Design the carrier for a boat's battery, 196 x 150 x 135 mm and 5.8 kg, which bears about 170 N in waves and is held by two 25 mm straps at x ±55. From the centre of the carrier's underside (x aft, y to starboard), it stands on a flat strip of hull about 126 mm wide, held there by 1 mm foam tape alone, in damp air. It also holds a fuse block to port, seated at z 113, with M4 screws at x ±31, y -104; a small pump to starboard, seated at z 63, with M4 screws at x ±27, y 104; and a radar of 96 x 56 mm that looks forward, its centre at z 201 and its M3 screws at y ±30. 100 a year are needed.

One bent sheet can hold all four units, which saves three brackets and their screws. I use 2 mm 5052-H32, laser cut and bent, then anodised against damp.

The floor has flanges 30 mm high on all sides. Inside they measure 202 x 154 mm, so the battery drops in with 2 to 3 mm to spare on each side. Slots 27 mm wide through the side bends take the straps, which pull the battery down onto the floor.

The side flanges run up into two ledges, 80 mm long and about 50 mm deep, at the heights the fuse block and pump need. Their holes are 5.4 mm, for M4 clinch nuts, because nobody can reach a loose nut there.

The fore flange continues to z 212 as the radar's upright. A flat 2 mm sheet of that height would shake, so its two edges are bent forward into 14 mm lips.

The part in CadQuery (millimetres):

```python
"""Battery tray, built from the centre of its underside. LEDGE_Z and RADAR_Z are places in the boat, whose z starts 67 below that underside."""

import cadquery as cq

WALL = 4
TAPE = 1
TUNNEL_Z = 62
CROWN_Z = TUNNEL_Z + WALL
BATTERY = (196, 150, 135)
TRAY_T = 2
STRAP_X = 55
STRAP_W = 25
LEDGE, LEDGE_Y, LEDGE_Z = (80, 50), 104, (180, 130)  # beside the battery: the fuses to port, the bow's bilge pump to starboard
RADAR_Z, RADAR_HOLES, UPRIGHT_LIP = 268, (-30, 30), 14  # two lips stiffen the radar's upright
SIDES = (-1, 1)  # port, starboard
UP = (True, True, False)
CLINCH_HOLE = {4: 5.4}


def channel(length, width, height):
    """A sheet with both long sides bent up, by its outside sizes."""
    outside = cq.Workplane().box(length, width, height, centered=UP).edges("|X and <Z").fillet(2 * TRAY_T)
    inside = cq.Workplane().box(length, width - 2 * TRAY_T, height, centered=UP).edges("|X and <Z").fillet(TRAY_T)
    return outside.cut(inside.translate((0, 0, TRAY_T)))


def pair(x, y=0):
    return [(-x, -y), (x, y)]


TRAY_Z = CROWN_Z + TAPE
TRAY_X, TRAY_Y = BATTERY[0] / 2 + 4, BATTERY[1] / 2 + 3  # to the middle of the flanges
FUSE_HOLES, BILGE_PUMP_HOLES = pair(31), pair(27)

mid, flat, height, top = TRAY_T / 2, TRAY_T * 1.5, 30, RADAR_Z - CROWN_Z + 10

across = channel(2 * (TRAY_X - flat - 5), 2 * (TRAY_Y + mid), height)
along = channel(2 * (TRAY_Y - flat), 2 * (TRAY_X + mid), height).rotate((0, 0, 0), (0, 0, 1), 90)
upright = (
    channel(top - height, 2 * (TRAY_Y + flat + mid), UPRIGHT_LIP + mid)
    .rotate((0, 0, 0), (0, 1, 0), -90)
    .translate((-TRAY_X + mid, 0, (top + height) / 2))
)
tray = across.union(along).union(upright)

for s, ledge_z, holes in zip(SIDES, LEDGE_Z, (FUSE_HOLES, BILGE_PUMP_HOLES)):
    z = ledge_z - TRAY_Z  # top of the ledge
    inner, outer, end = s * (TRAY_Y - mid), s * (TRAY_Y + mid), s * (TRAY_Y + LEDGE[1])
    ledge = (
        cq.Workplane("YZ")
        .polyline([(outer, height), (outer, z - TRAY_T), (end, z - TRAY_T), (end, z), (inner, z), (inner, height)])
        .close()
        .extrude(LEDGE[0] / 2, both=True)
    )
    ledge = ledge.edges(cq.selectors.NearestToPointSelector((0, inner, z))).fillet(2 * TRAY_T)
    ledge = ledge.edges(cq.selectors.NearestToPointSelector((0, outer, z - TRAY_T))).fillet(TRAY_T)
    screws = (
        cq.Workplane(origin=(0, s * LEDGE_Y, z))
        .pushPoints(holes)
        .circle(CLINCH_HOLE[4] / 2)
        .extrude(-TRAY_T)
    )
    tray = tray.union(ledge.cut(screws))

# strap slots through the bends
straps = cq.Workplane().rarray(2 * STRAP_X, 2 * TRAY_Y, 2, 2).rect(STRAP_W + 2, 14).extrude(9)
radar_holes = (
    cq.Workplane("YZ", origin=(-TRAY_X - mid, 0, RADAR_Z - TRAY_Z))
    .pushPoints([(y, 0) for y in RADAR_HOLES])
    .circle(3.4 / 2)
    .extrude(3)
)

result = tray.cut(straps).cut(radar_holes)
```
